A bay in an underwater arm is closed by a flat titanium cover, 276 by 92 mm with 12 mm corners, and needs a seal against fresh water at 12 m depth. The cover lies in a pocket of 277 by 93 mm, and when it is flush 2.5 mm remain under it; from the cover's centre, the bay's opening measures 248 by 66 mm, and eight M4 screws pass at 39 and 116 mm to each side along the length and 39 mm to each side across. Eight open tooling holes of 5.5 mm, at 20 and 100 mm to each side along the length and 39 mm to each side across, run from the ledge under the cover through the arm to the wet bay's ledge, so water can stand in them. Four are needed a year, two of them only to fill the same gap over wet bays, and the covers are taken off for service.

With 2.5 mm left under a flush cover, a sheet of 3 mm is squeezed by 17%. That is enough for soft rubber, and the thin cover does not bow between screws 78 mm apart.

The outline repeats the cover's, so the pocket's walls locate the gasket. The opening repeats the bay's, 248 by 66 mm, and leaves a frame 14 mm wide at the ends and 13 along the sides. The screw holes are 4.5 mm. Between each of them and the bay lie at least 3.75 mm of rubber, so water that creeps along a screw still meets a seal. Over the tooling holes the gasket stays whole, and 3.25 mm of rubber part them from the bay: that is the narrowest place of the seal.

EPDM stands water and glycol and recovers when the cover is opened. A flat frame needs no mould: four a year are cut from sheet by laser, straight from the drawing.

The model, in FreeCAD:

```python
"""Forearm gasket."""

import FreeCAD as App
import Part
from FreeCAD import Vector

FORE_BAY = (92, 340)
BAY_HALF = 33
FORE_COVER = (276, 92)
FORE_GASKET = 3
FORE_SCREWS = [(x, y) for x in (-116, -39, 39, 116) for y in (-39, 39)]
CLEAR = {3: 3.2, 4: 4.5, 5: 5.5, 6: 6.6, 8: 9, 10: 11, 12: 13.5, 16: 17.5, 20: 21}


def panel(xs, ys, radius, thickness):
    box = Part.makeBox(xs[1] - xs[0], ys[1] - ys[0], thickness, Vector(xs[0], ys[0], 0))
    corners = [e for e in box.Edges if e.BoundBox.ZLength > thickness / 2]
    return box.makeFillet(radius, corners)


def span(size, middle=0):
    return middle - size / 2, middle + size / 2


def holes(points, d, depth):
    return [Part.makeCylinder(d / 2, depth, Vector(x, y, 0)) for x, y in points]


def forearm_panel(thickness):
    return panel(span(FORE_COVER[0]), span(FORE_COVER[1]), 12, thickness)


p = forearm_panel(FORE_GASKET)
p = p.cut(panel(span(FORE_BAY[1] - FORE_BAY[0]), span(2 * BAY_HALF), 12, FORE_GASKET))
p = p.cut(holes(FORE_SCREWS, CLEAR[4], FORE_GASKET))

result = p
Part.show(result)
```
